This piece holds the stator, front bearing and shaft seal of a small servo motor and bolts it to a gearbox. Measure from the flange face, rearwards.

- Gearbox: Ø40 recess, 3 mm deep; four M4 on Ø63, at 45°, screwed in from the motor side. Its face is 60 mm square.
- Seal: Ø30 × 7, at the front.
- Ball bearing: Ø28 × 8, from 8.5 to 16.5 mm, held by a 28 × 1.2 circlip.
- Stator: Ø48 steel, from 28 to 108 mm.
- Rear housing: joint at 126.5 mm, 54 mm square, with a sealed spigot 5 mm long that enters the bore round the stator, and four M3 at ±14.6 and ±24.1 mm.

The stator reacts 1.2 N m and heats the housing to 100 °C. Water jets must stay out, and both joints must conduct to earth. A 31 × 73 mm label goes on top. We need 200 a year.

The stator must stay tight when hot, and bearing and stator must share one axis. I use 6061-T6, sawn from square bar, bored on the lathe and fluted on the mill.

The stator bore is 47.92 mm, so the housing is shrunk on by 0.08 mm. At 100 °C aluminium outgrows steel by about 11 × 10⁻⁶ × 48 × 80 = 0.04 mm, which leaves half the grip. A shoulder at 28 mm stops the stack.

Four flutes along the corners make room for the M4 heads behind an 8.5 mm flange. The wall is 3 mm at the flats, 2.7 mm under the label and about 2.4 mm at the flutes. The flats between the flutes have enough metal for the rear M3 threads.

The pilot stands 2.5 mm proud, short of the recess floor, so the flange face seats first. The label lies in a 0.3 mm recess. Outside is painted; bores, joint faces and the M4 heads' seats behind the flange are masked, for fit and earth.

The part in FreeCAD (millimetres):

```python
"""Motor housing."""

import math
import FreeCAD as App
import Part
from FreeCAD import Vector

FRONT, REAR = Vector(0, 1, 0), Vector(0, -1, 0)
PITCH = {2: 0.4, 2.5: 0.45, 3: 0.5, 4: 0.7, 5: 0.8, 6: 1, 8: 1.25}  # ISO metric coarse
DRILL_POINT = 0.3  # length of a 118 degree point over its diameter
LEAD = 0.3  # lead-in chamfer of small fits
BEARING_SEAT = 0.01  # a located bearing's seat is so much under it (M7), a floating one's so much over (H7)
PILOT_PLAY = 0.04  # a turned pilot is so much under its recess; more than j6 or h7 would leave


class Step:
    """One diameter of a turned piece from y0 to y1, with 45 degree chamfers c0 and c1 at these ends."""

    def __init__(self, d, y0, y1, c0=0, c1=0):
        self.d, self.y0, self.y1, self.c0, self.c1 = d, y0, y1, c0, c1


def mirrored(x, y, z):
    """Four places, to both sides of the axis in x and z."""
    return [Vector(sx * x, y, sz * z) for sx, sz in ((1, 1), (-1, 1), (-1, -1), (1, -1))]


def circled(d, y, count, start):
    """Places on a circle round the axis, from the angle start, which rises from x to z."""
    turns = [math.radians(start + 360 * k / count) for k in range(count)]
    return [Vector(d / 2 * math.cos(a), y, d / 2 * math.sin(a)) for a in turns]


MOTOR_W = 54
MOTOR_FLAT = 17.5  # half the flat between two flutes
FLUTE_R = 4
FLANGE_T = 8.5
FLANGE_R = 5
HOUSING_L = 126.5
MOTOR_PILOT_D, MOTOR_PILOT_L, MOTOR_PCD = 40, 2.5, 63
STATOR_D = 48
STACK_Y = -28
HOUSING_D = STATOR_D - 0.08  # shrunk onto the stack at 160 C; half of this grip is left at 100 C
FRONT_BEARING_Y = -16.5
SEAL_SEAT_Y = -4.8
B6001 = (12, 28, 8)
SEAL = (12, 30, 7)  # DIN 3760
BORE_CLIP_GROOVE, BORE_CLIP_T = 29.4, 1.2  # DIN 472 28 x 1.2
CLIP_PLAY = 0.1
FRONT_CLIP_Y = FRONT_BEARING_Y + B6001[2]
MOTOR_PILOT = [Step(MOTOR_PILOT_D - PILOT_PLAY, 0, MOTOR_PILOT_L, 0, 0.5)]
HOUSING_BORE = [Step(HOUSING_D, -HOUSING_L, STACK_Y, 0.8), Step(45, STACK_Y, -20), Step(23, -20, FRONT_BEARING_Y),
                Step(B6001[1] - BEARING_SEAT, FRONT_BEARING_Y, SEAL_SEAT_Y, 0, LEAD), Step(SEAL[1], SEAL_SEAT_Y, MOTOR_PILOT_L, 0, 0.5)]
HOUSING_GROOVE = Step(BORE_CLIP_GROOVE, FRONT_CLIP_Y, FRONT_CLIP_Y + BORE_CLIP_T + CLIP_PLAY)
TIE_X, TIE_Z = 14.6, 24.1
FLANGE_HOLES = circled(MOTOR_PCD, 0, 4, 45)
FLANGE_HOLE_D = 4.5
TIE_TAPS = mirrored(TIE_X, -HOUSING_L, TIE_Z)
TIE_D, TIE_DEPTH = 3, 9.5
LABEL_T = 0.3
LABEL_Y = -51
LABEL_RECESS = (32.5, 76, 2.5)  # width, length, corner radius


def contour(steps, inside=False):
    """The (diameter, y) corners of turned steps, with their chamfers."""
    grow, points = (2 if inside else -2), []
    for s in steps:
        points += [(s.d + grow * s.c0, s.y0), (s.d, s.y0 + s.c0)] if s.c0 else [(s.d, s.y0)]
        points += [(s.d, s.y1 - s.c1), (s.d + grow * s.c1, s.y1)] if s.c1 else [(s.d, s.y1)]
    return points


def revolved(points):
    """A round solid about the y axis from its (diameter, y) corners."""
    corners = [Vector(d / 2, y, 0) for d, y in points]
    face = Part.Face(Part.makePolygon(corners + corners[:1]))
    return face.revolve(Vector(0, 0, 0), Vector(0, 1, 0), 360)


def turned(steps, inside=False):
    """A round body, or the tool for a stepped bore."""
    return revolved([(0, steps[0].y0), *contour(steps, inside), (0, steps[-1].y1)])


def grooved(groove, to_d):
    """The tool for a groove from its floor to the diameter to_d."""
    return revolved([(groove.d, groove.y0), (to_d, groove.y0), (to_d, groove.y1), (groove.d, groove.y1)])


def tapped(d, depth, place, way):
    """The tool for a tapped hole with its core hole. way: out of the face."""
    into = way * -1
    drill_d = d - PITCH[d]
    drill_depth = depth + 1.6 * PITCH[d]
    thread = Part.makeCylinder(d / 2, depth, place, into)
    core = Part.makeCylinder(drill_d / 2, drill_depth, place, into)
    point = Part.makeCone(drill_d / 2, 0, DRILL_POINT * drill_d, place + into * drill_depth, into)
    return thread.multiFuse([core, point]).removeSplitter()


def rounded(box, height, radius):
    """A box with its four edges of the given height rounded."""
    return box.makeFillet(radius, [e for e in box.Edges if abs(e.Length - height) < 1e-4])


def fluted_body():
    wide = Part.makeBox(MOTOR_W, HOUSING_L, 2 * MOTOR_FLAT, Vector(-MOTOR_W / 2, -HOUSING_L, -MOTOR_FLAT))
    tall = Part.makeBox(2 * MOTOR_FLAT, HOUSING_L, MOTOR_W, Vector(-MOTOR_FLAT, -HOUSING_L, -MOTOR_W / 2))
    body = wide.fuse(tall).removeSplitter()
    corners = [e for e in body.Edges if abs(e.Length - HOUSING_L) < 1e-4
               and max(abs(e.CenterOfMass.x), abs(e.CenterOfMass.z)) < MOTOR_W / 2 - 1]
    return body.makeFillet(FLUTE_R, corners)


flange = Part.makeBox(MOTOR_W, FLANGE_T, MOTOR_W, Vector(-MOTOR_W / 2, -FLANGE_T, -MOTOR_W / 2))
flange = rounded(flange, FLANGE_T, FLANGE_R)
housing = fluted_body().fuse(flange).removeSplitter()
housing = housing.fuse(turned(MOTOR_PILOT)).removeSplitter()
housing = housing.cut(turned(HOUSING_BORE, inside=True))
housing = housing.cut(grooved(HOUSING_GROOVE, B6001[1] - 1))

label_w, label_l, label_r = LABEL_RECESS
label = Part.makeBox(label_w, label_l, LABEL_T, Vector(-label_w / 2, LABEL_Y - label_l / 2, MOTOR_W / 2 - LABEL_T))
housing = housing.cut(rounded(label, LABEL_T, label_r))

for place in FLANGE_HOLES:
    housing = housing.cut(Part.makeCylinder(FLANGE_HOLE_D / 2, FLANGE_T, place, FRONT * -1))
for place in TIE_TAPS:
    housing = housing.cut(tapped(TIE_D, TIE_DEPTH, place, REAR))

result = housing.removeSplitter()
Part.show(result)
```
